This body is the tilting head of a laser marker's rotary chuck. It holds spindle and motor on one line and swings between two uprights. Datum: where the tilt axis crosses the spindle axis.

- Uprights: 13 thick, inner faces 70 apart, bores 35 (knob side) and 25.
- Knob: bore 20 × 15 deep, inner face 48.3 out; its M6 set screw is 8.5 further out, 20 degrees from the top toward the chuck.
- Motor: NEMA 23, 56.4 square, pilot 38.1, M4 × 14 screws through a 5 mm flange. Its face is 35 behind.
- Two bearings, 35 × 10, at 1 to 11 and 24.5 to 34.5 ahead, each backed on its inner side by a DIN 472 circlip.
- A 25 mm coupling between bearings and motor; its screws face down, 8.75 behind (8 toward the 25 bore) and 26.25 behind (8 toward the knob).
- The chuck's flange turns 36 ahead.
- A 6 × 16 pin stands 4 out of the 25 mm side's end face, 34 below.
- The base is 49 below.
- Loads: 40 N m about the tilt axis; 1.7 kN a bearing.
- Mass under 1.2 kg. 600 a year.

Two journals on one axis and a bored line across it make this a turned part with milled flats. In 6061-T6 it weighs about 0.93 kg; steel would be near 2.7.

The body is 90 mm across. A flat 35 from the centre is then 56.6 tall, just enough for the motor, and it stays 4 mm above the base. Both flats are 60 wide, which leaves a rim of 4.9 at each end. The body is 69.8 long, for 0.2 of end float.

The bearings press into one 34.98 bore, one from each end. From the rear a 38.2 passage centres the motor's pilot and lets the rear bearing in. Bore, circlip grooves and passage are cut in one set-up, so spindle and motor share a line.

The journals are 34.95 and 24.95. Beyond the larger one a 19.95 stub with a milled flat takes the knob. Two 8 mm holes from below reach the coupling's screws.

The part in CadQuery (millimetres):

```python
"""Drum."""

import cadquery as cq

EDGE = 0.5  # chamfer of outside edges, and lead-in of bores and shaft ends
RUNNING = 0.05  # play of a running fit, taken off the shaft
PITCH = {3: 0.5, 4: 0.7, 5: 0.8, 6: 1, 8: 1.25}  # ISO coarse threads
DOWEL_FIT = 0.02  # reamed so much under where a pin is pressed in, and over where it slides
KEY_HOLE_D = 8  # up through base and drum to the coupling's two clamp screws
DRUM_R = 45
UPRIGHT_T = 13
UPRIGHT_GAP = 70
JOURNAL_D = 25
CLAMP_JOURNAL_D = 35  # behind the knob
STOP_AT = 34  # under the pivot: a pin in the drum runs in an arc groove of the plain upright
STOP_D, STOP_L, STOP_OUT = 6, 16, 4
END_FLOAT = 0.2
FLAT_AT = 35  # both flats, from the pivot
FLAT_W = 60
CENTRE_D = 3.2  # centre hole in the flush journal
CENTRE_DEPTH = 5
CENTRE_MOUTH = 5
KNOB_GAP = 0.3
KNOB_SEAT_D = 20
KNOB_SEAT_L = 14
KNOB_FLAT = 9  # from the axis to the flat under the set screw
KNOB_FLAT_W = 8
KNOB_SCREW_AT = 8.5  # from the knob's inner face
KNOB_SCREW_ANGLE = 20  # from the top toward the chuck
BEARING_D = 35
BEARING_W = 10
BEARINGS_AT = (24.5, 1)  # their back faces; they stand back to back, with two circlips between the outer rings
HOUSING_FIT = 0.02  # N7 in the drum
CIRCLIP_T, CIRCLIP_GROOVE_D, CIRCLIP_GROOVE_W = 1.5, 37, 1.6  # DIN 472 35 x 1.5
NUT_THREAD_END = -4.5  # the coupling stops on this shoulder
MOTOR_HOLE_PITCH = 47.14
MOTOR_THREAD = 11
PASSAGE_D = 38.2  # in the drum: centres the pilot, and lets the rear bearing and the locknut's socket in
COUPLING_L = 26
COUPLING_HUB_L = 8.5
COUPLING_SCREW_AT = 8
OUTSIDE_X = UPRIGHT_GAP / 2 + UPRIGHT_T
DRUM_END = (UPRIGHT_GAP - END_FLOAT) / 2
KNOB_FACE = OUTSIDE_X + KNOB_GAP
FRONT_AT, REAR_AT = BEARINGS_AT
CIRCLIPS_AT = (FRONT_AT - CIRCLIP_T, REAR_AT + BEARING_W)
CIRCLIP_GROOVES_AT = (CIRCLIPS_AT[0], CIRCLIPS_AT[1] + CIRCLIP_T - CIRCLIP_GROOVE_W)  # the preload seats each clip on its groove's inner flank
KEY_HOLES = [(COUPLING_SCREW_AT, COUPLING_HUB_L / 2 - NUT_THREAD_END), (-COUPLING_SCREW_AT, COUPLING_L - COUPLING_HUB_L / 2 - NUT_THREAD_END)]


def drill_depth(size, thread):
    """A blind tapped hole is drilled three pitches past its thread."""
    return thread + 3 * PITCH[size]


def step_up(radius, at, way):
    """The two corners of a chamfered shaft end or shoulder whose metal lies toward way."""
    return [(radius - EDGE, at), (radius, at + way * EDGE)][::way]


def drum_profile():
    """(radius, x) from the knob's end to the flush journal."""
    seat, clamped, journal = ((d - RUNNING) / 2 for d in (KNOB_SEAT_D, CLAMP_JOURNAL_D, JOURNAL_D))
    return [*step_up(seat, -KNOB_FACE - KNOB_SEAT_L, 1), (seat, -KNOB_FACE), *step_up(clamped, -KNOB_FACE, 1), (clamped, -DRUM_END),
            *step_up(DRUM_R, -DRUM_END, 1), *step_up(DRUM_R, DRUM_END, -1), (journal, DRUM_END), *step_up(journal, OUTSIDE_X, -1)]


def bore():
    """The bearing seat from the front flat and the passage from the rear one, with their lead-ins."""
    seat, passage = (BEARING_D - HOUSING_FIT) / 2, PASSAGE_D / 2
    points = [
        (0, -FLAT_AT),
        (seat + EDGE, -FLAT_AT),
        (seat, -FLAT_AT + EDGE),
        (seat, -REAR_AT - EDGE),
        (seat + EDGE, -REAR_AT),
        (passage, -REAR_AT),
        (passage, FLAT_AT - EDGE),
        (passage + EDGE, FLAT_AT),
        (0, FLAT_AT),
    ]
    return cq.Workplane("XY").polyline(points).close().revolve(360, (0, 0, 0), (0, 1, 0))


profile = drum_profile()
front = cq.Workplane("XZ", origin=(0, -FLAT_AT, 0))
rear = cq.Workplane(cq.Plane(origin=(0, FLAT_AT, 0), xDir=(1, 0, 0), normal=(0, 1, 0)))

drum = (
    cq.Workplane("XY")
    .polyline([(x, r) for r, x in [(0, profile[0][1]), *profile, (0, OUTSIDE_X)]])
    .close()
    .revolve(360, (0, 0, 0), (1, 0, 0))
    .copyWorkplane(cq.Workplane("YZ", origin=(OUTSIDE_X, 0, 0)))
    .cskHole(CENTRE_D, CENTRE_MOUTH, 90, CENTRE_DEPTH)
)
for flat in (front, rear):
    drum = drum.copyWorkplane(flat).rect(FLAT_W, 2 * DRUM_R).extrude(DRUM_R, combine="cut")

drum = drum.cut(bore())
for at in CIRCLIP_GROOVES_AT:
    drum = drum.cut(cq.Workplane("XZ", origin=(0, -at, 0)).circle(CIRCLIP_GROOVE_D / 2).extrude(CIRCLIP_GROOVE_W))

drum = (
    drum.copyWorkplane(rear)  # NEMA 23 face
    .rarray(MOTOR_HOLE_PITCH, MOTOR_HOLE_PITCH, 2, 2)
    .cboreHole(4 - PITCH[4], 4, MOTOR_THREAD, drill_depth(4, MOTOR_THREAD))
    .copyWorkplane(cq.Workplane("XY"))
    .pushPoints(KEY_HOLES)
    .hole(KEY_HOLE_D, DRUM_R)
    .copyWorkplane(cq.Workplane("YZ", origin=(DRUM_END, 0, -STOP_AT)))
    .hole(STOP_D - DOWEL_FIT, STOP_L - STOP_OUT)
)

knob_flat = (
    cq.Workplane("XY")
    .box(KNOB_FLAT_W, KNOB_SEAT_D, KNOB_SEAT_D, centered=(True, True, False))
    .translate((-KNOB_FACE - KNOB_SCREW_AT, 0, KNOB_FLAT))
    .rotate((0, 0, 0), (1, 0, 0), KNOB_SCREW_ANGLE)
)

result = drum.cut(knob_flat)
```
